In a servo's gear train this wheel takes 0.33 N m at stall and passes it to the steel pinion that carries it. Height zero is that pinion's lower end. From there up to 2.3 its 11 teeth (module 0.4, 25 degrees, shift 0.15) are turned down to 4.7 mm diameter; above, they are full.

The driving pinion has 11 teeth of module 0.3, 20 degrees, shift +0.4. It stands 9.0 mm away, with teeth from -3.85 to -2.1. A fixed hood stands on our axis: 3.4 mm in radius up to -2.15, then 2.0 up to -0.05. Another wheel turns below -3.85. Above -2.05 a neighbour limits us to 5.9 mm radius.

The whole servo has to stay light. The gears run in grease at up to 1,100 rpm, and we make 30,000 a year.

The teeth have to run more than 2 mm below the pinion that carries the wheel, with a fixed hood in between. So the wheel becomes a hat: a toothed brim, a crown that clears the hood, and a thick top that grips the pinion.

Sixty teeth share 9.0 mm centres at module 0.3, which gives 49 here. The pitch force is 0.33/0.00735 = 45 N, on a face of 1.25 mm. The crown is 9.4 outside and 7.5 inside, so it clears the hood by 0.35 and stays well inside the neighbour's 5.9 radius. The top is 2.2 thick, with a bore broached to the pinion's own teeth, 0.05 tight on their tips.

7075-T6 keeps it light, and hard anodising gives the flanks a wearing surface. The anodised layer thickens the teeth, so they are cut slightly thin.

The model, in FreeCAD:

```python
"""Second wheel. Here z = 0 is the underside of the toothed brim, 3.6 below the pinion's lower end.

SECOND_Z (the pinion's lower end) and HAT_Z (the brim's underside) are heights above the servo's underside.
"""

import math
import FreeCAD as App
import Part
from FreeCAD import Vector


class Gear:
    def __init__(self, module, teeth, angle, shift, backlash, addendum=1.0):
        self.module, self.teeth, self.angle = module, teeth, angle
        self.shift, self.backlash, self.addendum = shift, backlash, addendum


class Stub:
    def __init__(self, d, pilot, length, end_chamfer):
        self.d, self.pilot, self.length, self.end_chamfer = d, pilot, length, end_chamfer


SECOND_WHEEL = Gear(0.3, 49, 20, -0.4, 0.02, 0.9)
SECOND_PINION = Gear(0.4, 11, 25, 0.15, 0.04)
SECOND_STUB = Stub(4.7, 3.7, 2.3, 0.1)
STUB_PRESS, FLANK_PRESS, BREAK = 0.05, 0.03, 0.1
SECOND_Z = 29.25
SECOND_FACE = 1.25
HAT_Z, HAT_D, HAT_BORE, HAT_DEPTH = 25.65, 9.4, 7.5, 3.7
HAT_HEIGHT = SECOND_Z + SECOND_STUB.length - HAT_Z


def polar(r, angle):
    return Vector(r * math.cos(angle), r * math.sin(angle), 0)


def tip_r(gear):
    return gear.module * (gear.teeth / 2 + gear.addendum + gear.shift)


def root_r(gear):
    return gear.module * (gear.teeth / 2 - 1.25 + gear.shift)


def tooth_gaps(gear):
    """The gaps of an involute gear that has a tooth on +x."""
    alpha, pitch_r = math.radians(gear.angle), gear.module * gear.teeth / 2
    base_r, root, outer = pitch_r * math.cos(alpha), root_r(gear), tip_r(gear) + 0.1 * gear.module
    gap = gear.module * (math.pi / 2 - 2 * gear.shift * math.tan(alpha)) + gear.backlash
    involute = lambda a: math.tan(a) - a
    half = lambda r: gap / 2 / pitch_r - involute(alpha) + involute(math.acos(min(base_r / r, 1)))
    start = base_r if base_r > root + 0.4 * gear.module else root
    radii = [start + (outer - start) * (k / 5) ** 1.5 for k in range(6)]
    fillet = min(0.35 * gear.module, 0.85 * root * half(root))
    edges, feet = [], []
    for side in (-1, 1):
        flank = Part.BSplineCurve()
        flank.interpolate([polar(r, side * half(r)) for r in radii])
        wall = flank
        if start > root:
            wall = Part.LineSegment(polar(root, side * half(root)), polar(start, side * half(start)))
            edges.append(flank.toShape())
        # the root fillet rests on the root circle: turn its centre until it touches the wall
        low, high = 0, half(root)
        for _ in range(50):
            turn = (low + high) / 2
            centre = polar(root + fillet, side * turn)
            u = wall.parameter(centre)
            touch = wall.value(u)
            if touch.distanceToPoint(centre) > fillet:
                low = turn
            else:
                high = turn
        foot = polar(root, side * turn)
        middle = centre + (touch + foot - centre * 2).normalize() * fillet
        edges.append(wall.toShape(u, wall.LastParameter))
        edges.append(Part.Arc(touch, middle, foot).toShape())
        feet.append(foot)
    edges.append(Part.Arc(feet[0], Vector(root, 0, 0), feet[1]).toShape())
    edges.append(Part.Arc(polar(outer, -half(outer)), Vector(outer, 0, 0), polar(outer, half(outer))).toShape())
    one = Part.Face(Part.Wire(Part.sortEdges(edges)[0]))
    return [one.rotated(Vector(0, 0, 0), Vector(0, 0, 1), (k + 0.5) * 360 / gear.teeth) for k in range(gear.teeth)]


def stub_bore(pinion, stub, height):
    """The broached bore that grips a pinion's stub teeth on tips and flanks."""
    gaps = tooth_gaps(Gear(pinion.module, pinion.teeth, pinion.angle, pinion.shift, pinion.backlash + FLANK_PRESS, pinion.addendum))
    bore = Part.makeCylinder((stub.d - STUB_PRESS) / 2, height)
    bore = bore.cut([gap.extrude(Vector(0, 0, height)) for gap in gaps])
    return bore.fuse(Part.makeCylinder(stub.pilot / 2, height)).removeSplitter()


def half_section(points):
    """A turned piece's half section through (radius, height) points."""
    return Part.Face(Part.makePolygon([Vector(r, 0, z) for r, z in points + points[:1]]))


tip = tip_r(SECOND_WHEEL)
hat = half_section([(0, HAT_DEPTH), (HAT_BORE / 2, HAT_DEPTH), (HAT_BORE / 2, 0), (tip - BREAK, 0), (tip, BREAK), (tip, SECOND_FACE - BREAK), (tip - BREAK, SECOND_FACE),
                    (HAT_D / 2, SECOND_FACE), (HAT_D / 2, HAT_HEIGHT - 0.4), (HAT_D / 2 - 0.4, HAT_HEIGHT), (0, HAT_HEIGHT)]).revolve(Vector(0, 0, 0), Vector(0, 0, 1), 360)
hat = hat.cut([gap.extrude(Vector(0, 0, SECOND_FACE)) for gap in tooth_gaps(SECOND_WHEEL)])
hat = hat.cut(stub_bore(SECOND_PINION, SECOND_STUB, HAT_HEIGHT))

result = hat.removeSplitter()
Part.show(result)
```
